A small slider in a robot hand's forearm shares one motor's pull among three digits. It needs two parallel rods to keep it level; please design the rod.

Measure from the outer face of the front plate. That plate is 4 mm thick and can be drilled through. The rear plate's face is at 55.5 mm. It can take a blind hole up to 3 mm deep, and it is itself 4 mm thick across the rod, with the rod's axis at mid-thickness. The rods are 9.6 mm apart. In the slider, one rod's axis lies only 2.0 mm from the outer side.

The slider travels 23.6 mm. Its line pulls 344 N, and 517 N for a moment, at most 0.2 mm out of line with the reaction. The two rods share that couple. One of them also passes through a second slider and keeps it from turning about its own shaft, with next to no load. Indoors, dry. Four a year.

The rod only steers. The worst couple is 517 × 0.2 = 103 N mm, so about 52 N mm for each rod.

I choose 2 mm diameter. Its section modulus is 0.785 mm³, which gives 52/0.785 = 66 MPa, low for stainless steel. A 3 mm rod would leave only 0.5 mm of metal on each side in the 4 mm rear plate, and the same at the slider's edge. At 2 mm there is about 1 mm.

The length is 58 mm: 4 in the front plate, 51.5 free and 2.5 in the blind hole. The rod ends flush with the front plate's outer face.

Drawn 304 rod is already round and smooth enough for a slider with running clearance, and it does not rust without oil. So the piece is sawn to length and tumbled to take off the burrs. It has no shoulder, thread or groove, because plain bonded ends hold a rod that sees almost no axial force.

CAD program (build123d, mm):

```python
"""Guide rod."""

from build123d import *

LOW = (Align.CENTER, Align.CENTER, Align.MIN)
GUIDE_D = 2
GUIDE_L = 58

with BuildPart() as guide:
    Cylinder(GUIDE_D / 2, GUIDE_L, align=LOW)

result = guide.part
```
